Your part turns a calf-mounted drive's rotation into the pull of a rod that moves the foot.

Datum: the drive's axis at its output face, x pointing away from the drive; the lever points along y; mm.

- Output, 54 diameter: centring bore 22, 2.5 deep, six M5 threads on circle 40, the first straight up, and two 5 mm dowels at y = ±20.
- A fixed plate lies 0.5 behind the output's face.
- The rod's ball end hangs on a hardened pin at y = 40. The pin has an 18.00 shank and, above it, a collar 1 thick. The ball's inner face must lie at x = 11, its centre at x = 17.

The drive gives 75 N m continuously and 150 at its peak, over 50° one way and 40° the other from the position where rod and lever are square. The rod then pulls with up to 5.8 kN. The joint reverses at every step, so the pin must never work loose. Forty a year.

A lever of 40 mm under 5.8 kN, reversing at every step, calls for strong metal. I mill crank and pin in one piece from 42CrMo4, hardened and tempered to about 40 HRC, and have it blackened and oiled against rust. It weighs about 173 g, 95 more than a crank of 7075 with a steel pin.

It is a 6 mm plate that wraps a 27 mm radius round the output and a 15 mm radius round the pin. The pull acts 14 mm outside the plate's middle. With 150 N m at 50° that bends the plate beside the eye with 4,470 × 14 / (41 × 6² / 6) = 254 MPa and twists it with about 117. Together they make some 325 MPa, against a yield of about 1,100; fatigue at repeated peaks is to be tested.

Round the pin the plate thickens to a boss of 30 mm diameter and 10 mm height, so the collar puts the ball at x = 11. A pin pressed into 7075 could work loose: 0.07 mm of interference presses on its 18 mm shank with about 103 MPa. That keeps it from rocking up to 2.9 kN, which is 75 N m at 50°. The peak is too much for it: the rod pulls 12 mm from the middle of the grip, which is 9 mm long between its chamfers, and loads the shank's ends with 2 × 5,830 / (π × 18 × 9) × (1 + 6 × 12 / 9) = 206 MPa. There the fit would open at every peak. In one piece the shank is solid with the boss, and no fit is left to loosen. I ask the pin's designer to drop the separate pin.

The ball's bore makes the pin 8 mm thick. It is 11.8 mm long, 0.2 less than the ball is wide, and has an M5 thread in its end for the screw and washer that keep the ball on. At the peak its root bends with 5,830 × 6 / (π × 8³ / 32) = 696 MPa. The ball's chamfer leaves room for a radius of only 0.4 mm there, which nearly doubles the stress at the surface, to some 1,350 MPa. That is above the yield, and this steel endures only about 600 in lasting reversed bending, so repeated peaks will crack the root in time. A fatigue test must show after how many, and the crank must be replaced well before that.

A pilot centres the crank on the output, dowels take the torque, and countersunk screws clamp it.

The part in CadQuery (millimetres):

```python
"""Ankle crank and its pin, one piece of 42CrMo4 at about 40 HRC. The drive's axis is y = z = 0; the output's face lies at x = 26.5, not at 0."""

import math
import cadquery as cq

ANKLE_LEVER = 40  # both levers of the ankle parallelogram
PITCH = 0.8  # ISO 261 coarse, M5
CLEAR = 5.5  # ISO 273 medium, M5
SUNK_HEAD, SLIP = 2.24, 0.04  # ISO 10642 head over thread; play of pilots and bonded seats
DOWEL_FIT = 0.02
PILOT_H = 2
PILOT = 22  # the output's centring bore
OUT_CIRCLE, OUT_COUNT, OUT_M = 40, 6, 5  # link to output
OUT_PIN = 5  # dowels that take the torque from output to link
SHIN_GAP = 18
BALL_W = 12  # ISO 12240-4 M8 ball width
ROD_PIN = 8  # diameter of the pin under the rod end
CRANK_EYE, CRANK_COLLAR, COLLAR_D = 30, 1, 21  # the boss under the pin; the height and diameter of the pin's collar
CRANK_X = SHIN_GAP + 8.5
CRANK_BOSS = 11
HUB_R, THICKNESS = 27, 6

boss, r, tip, step = CRANK_BOSS - CRANK_COLLAR, ROD_PIN / 2, BALL_W - 0.2, -CRANK_COLLAR / 2

# The pin and its collar, from the tip down into the boss; x = 0 is the ball's inner face
pin = (
    cq.Workplane("XY", origin=(CRANK_X + CRANK_BOSS, ANKLE_LEVER, 0))
    .moveTo(tip, 0)
    .lineTo(tip, r - 0.3)
    .lineTo(tip - 0.3, r)
    .lineTo(0.4, r)
    .tangentArcPoint((-0.4, 0.4))
    .lineTo(0, r + 1.5)
    .lineTo(step + 0.4, r + 1.5)
    .tangentArcPoint((-0.4, 0.4))
    .lineTo(step, COLLAR_D / 2)
    .lineTo(-CRANK_COLLAR - 1, COLLAR_D / 2)
    .lineTo(-CRANK_COLLAR - 1, 0)
    .close()
    .revolve(360, (0, 0), (1, 0))
)

# For the screw that keeps the ball on
core, depth = (OUT_M - PITCH) / 2, 8
deep = depth + 2 * PITCH
thread = (
    cq.Workplane("XY", origin=(CRANK_X + CRANK_BOSS + tip, ANKLE_LEVER, 0))
    .polyline([
        (0, 0), (0, OUT_M / 2), (-depth, OUT_M / 2),
        (-depth, core), (-deep, core), (-deep - 0.6 * core, 0),
    ])
    .close()
    .revolve(360, (0, 0), (1, 0))
)

# A plate whose outline wraps two circles, with the boss and the output's pilot
eye_r = CRANK_EYE / 2
lean = (HUB_R - eye_r) / ANKLE_LEVER
rise = math.sqrt(1 - lean * lean)
crank = (
    cq.Workplane("YZ", origin=(CRANK_X, 0, 0))
    .moveTo(HUB_R * lean, HUB_R * rise)
    .lineTo(ANKLE_LEVER + eye_r * lean, eye_r * rise)
    .threePointArc((ANKLE_LEVER + eye_r, 0), (ANKLE_LEVER + eye_r * lean, -eye_r * rise))
    .lineTo(HUB_R * lean, -HUB_R * rise)
    .threePointArc((-HUB_R, 0), (HUB_R * lean, HUB_R * rise))
    .close()
    .extrude(THICKNESS)
    .moveTo(ANKLE_LEVER, 0)
    .circle(eye_r)
    .extrude(boss)
    .moveTo(0, 0)
    .circle((PILOT - SLIP) / 2)
    .extrude(-PILOT_H)
    .faces("<X")
    .edges()
    .chamfer(0.3)
)

# Screw holes and dowel holes
crank = (
    crank.copyWorkplane(cq.Workplane("YZ", origin=(CRANK_X + THICKNESS, 0, 0)))
    .polarArray(OUT_CIRCLE / 2, 90, 360, OUT_COUNT)
    .cskHole(CLEAR, SUNK_HEAD * OUT_M, 90)
    .pushPoints([(-OUT_CIRCLE / 2, 0), (OUT_CIRCLE / 2, 0)])
    .hole(OUT_PIN + DOWEL_FIT)
)

result = crank.union(pin).cut(thread)
```
